Inside the elbow of a robot arm, a 100 W motor must be held so that its belt can be tensioned and then locked. The motor is 40 mm square and weighs 0.7 kg. It has a 30 mm pilot, 2.5 mm high, and two 4.5 mm flange holes opposite each other on a 46 mm circle, on a diagonal. Its screws go in from behind the flange.

Two cast posts, 10 mm in diameter with M4 threads, stand 54 mm apart, evenly about the shaft. Their ends lie 4 mm ahead of the motor's flange face, and screws reach them only from the motor's side. The belt runs within 13° of square to the line of the posts and needs about 3 mm of adjustment. It pulls 59 N at peak torque. The pulley begins 5.5 mm ahead of the flange face. Quantity: 300 a year.

The motor's flange and the posts' ends are 4 mm apart, so a flat plate of 4 mm joins them and stays 1.5 mm clear of the pulley. S235 steel, laser cut, tapped and zinc plated, needs no tooling. In 4 mm an M4 thread has more than five turns, enough for the two motor screws without nuts.

The plate is 66 mm long across the belt and 40 mm wide, no wider than the motor. Its two slots lie 27 mm either side of the shaft. A screw head there begins 23.5 mm out, past the motor's 20 mm half width, so a key gets in from the motor's side.

Each slot is 4.5 mm wide and lets the plate move 3 mm. The belt leans 13°, so 2.9 mm of that tightens it. The 30.3 mm centre hole locates the motor on its pilot. The corners are cut back 4 mm and rounded.

CAD program (build123d, mm):

```python
"""J4 motor plate."""

from math import cos, radians, sin
from types import SimpleNamespace as Sizes
from build123d import *

CLEAR = {3: 3.4, 4: 4.5, 5: 5.5, 6: 6.6, 8: 9, 10: 11, 12: 13.5}
MOTOR_100 = Sizes(watts=100, torque=0.32, frame=40, corner=27, flange=5, pilot_d=30, circle=46, screw=4, screws=2, shaft_d=8, shaft=17, stator=58, brake=22, encoder=18, rotor_d=19, grams=(320, 100, 200, 50))


def circle_of(d, count, start=None):
    """Evenly spaced spots on a circle, half a step off the x axis unless start gives the first angle."""
    start = 180 / count if start is None else start
    return [polar(d / 2, start + k * 360 / count) for k in range(count)]


def polar(r, angle):
    return r * cos(radians(angle)), r * sin(radians(angle))


J4_PLATE = Sizes(t=4, outline=(40, 66), corners=(4, 4), screw=4, slots=[(0, -27), (0, 27)])
CUT = Mode.SUBTRACT
PLAN = Plane.XY  # x, y; levels are z


def outline(points, radius=0):
    """A polygon, with all corners rounded if a radius is given."""
    with BuildSketch() as sketch:
        with BuildLine():
            Polyline(*points, close=True)
        make_face()
        if radius:
            fillet(sketch.vertices(), radius)
    return sketch.sketch


def slot(a, b, width):
    with BuildSketch() as sketch:
        SlotCenterPoint(((a[0] + b[0]) / 2, (a[1] + b[1]) / 2), b, width)
    return sketch.sketch


def prism(sketch, plane, start, end, mode=Mode.ADD):
    """Extrudes a sketch between two levels of a plane."""
    extrude(plane.offset(start) * sketch, end - start, dir=plane.z_dir, mode=mode)


def rounds(plane, spots, d, start, end, mode=Mode.ADD):
    """A round boss at each spot, between two levels of a plane."""
    with Locations(*[plane * Pos(*spot, (start + end) / 2) for spot in spots]):
        Cylinder(d / 2, abs(end - start), mode=mode)


def holes(plane, spots, d, start, end):
    """A hole at each spot; a tapped one is drawn at its major diameter."""
    rounds(plane, spots, d, start, end, CUT)


ORIGIN = [(0, 0)]


def plate_outline(plate, grown=0):
    """A motor plate's outline; x runs along the slots, within 13 degrees of the belt."""
    x, y = (size / 2 + grown for size in plate.outline)
    near, far = (cut + 0.6 * grown for cut in plate.corners)
    half = [(-x, y - near), (near - x, y), (x - far, y), (x, y - far)]
    return outline([*half, *[(a, -b) for a, b in half[::-1]]], 3 + grown)


def sheet(shape, thickness, *bores):
    """A flat piece on z = 0; each bore is (spots, diameter)."""
    with BuildPart() as part:
        extrude(shape, thickness, dir=(0, 0, 1))
        for spots, d in bores:
            holes(PLAN, spots, d, 0, thickness)
    return part.part


def motor_spots(motor):
    return circle_of(motor.circle, motor.screws, 135)


plate = J4_PLATE
motor = MOTOR_100
shape = None

# Carries a motor on its pilot; the slots let it move 3 mm along x to tension the belt
with BuildPart() as part:
    add(sheet(shape or plate_outline(plate), plate.t, (ORIGIN, motor.pilot_d + 0.3), (motor_spots(motor), motor.screw)))
    for x, y in plate.slots:
        prism(slot((x - 1.5, y), (x + 1.5, y), CLEAR[plate.screw]), PLAN, 0, plate.t, CUT)

result = part.part
```
